The arm of a gripper jaw is a pair of 25 mm cheeks, 190 apart. Left alone they would flex sideways, so they need tying together down the arm.

Positions are from the jaw's pivot. The arm lies between 160 and 410 out. A level plate crosses it with its underside 55 below the pivot. A fixed part of the gripper sweeps out to 210 between the cheeks. Three adjusting screws, 568 below the pivot, are turned with a key from outside, and the hand needs at least 100 above them.

The slab's inertia pushes each jaw sideways with about 1.2 kN, and an uneven grip puts 6 kN more than its half on one cheek. Make 16 a year.

The web joins the two cheeks into one H-shaped arm. It is a laser-cut S355 rectangle, 190 wide to fill the gap and 330 long.

It stands near the arm's outer edge, at 365 out, well clear of the fixed part that sweeps to 210. The top butts against the level plate at 55 below the pivot. The lower end stops at 385, which leaves 183 above the adjusting screws for a hand and key.

At 12 thick it is about half a cheek. The grip pushes the cheeks outward, square to the web, so evening them out takes 6 kN across the gap and bends the plate in an S. 6 kN × 95 is 570 N·m, and on 330 × 12² / 6 = 7920 mm³ that makes 72 MPa, a fifth of S355's yield. The shear on 330 × 12 is only 1.5 MPa. Strength is ample, so the plate is there for stiffness.

The model, in OpenSCAD:

```openscad
// Jaw web, drawn flat: x points up the arm and z outward. The origin is the middle of its inner face, 365 out from the jaw's pivot and 220 below it.

$fn = 96;

JAW_W = 240;
CHEEK_T = 25;
JAW_WEB = [365, -385, 12];
JAW_SHELF = [255, 405, -55, 20];
JAW_GAP = JAW_W - 2 * CHEEK_T;

thickness = JAW_WEB[2];

linear_extrude(thickness)
    square([JAW_SHELF[2] - JAW_WEB[1], JAW_GAP], center = true);
```
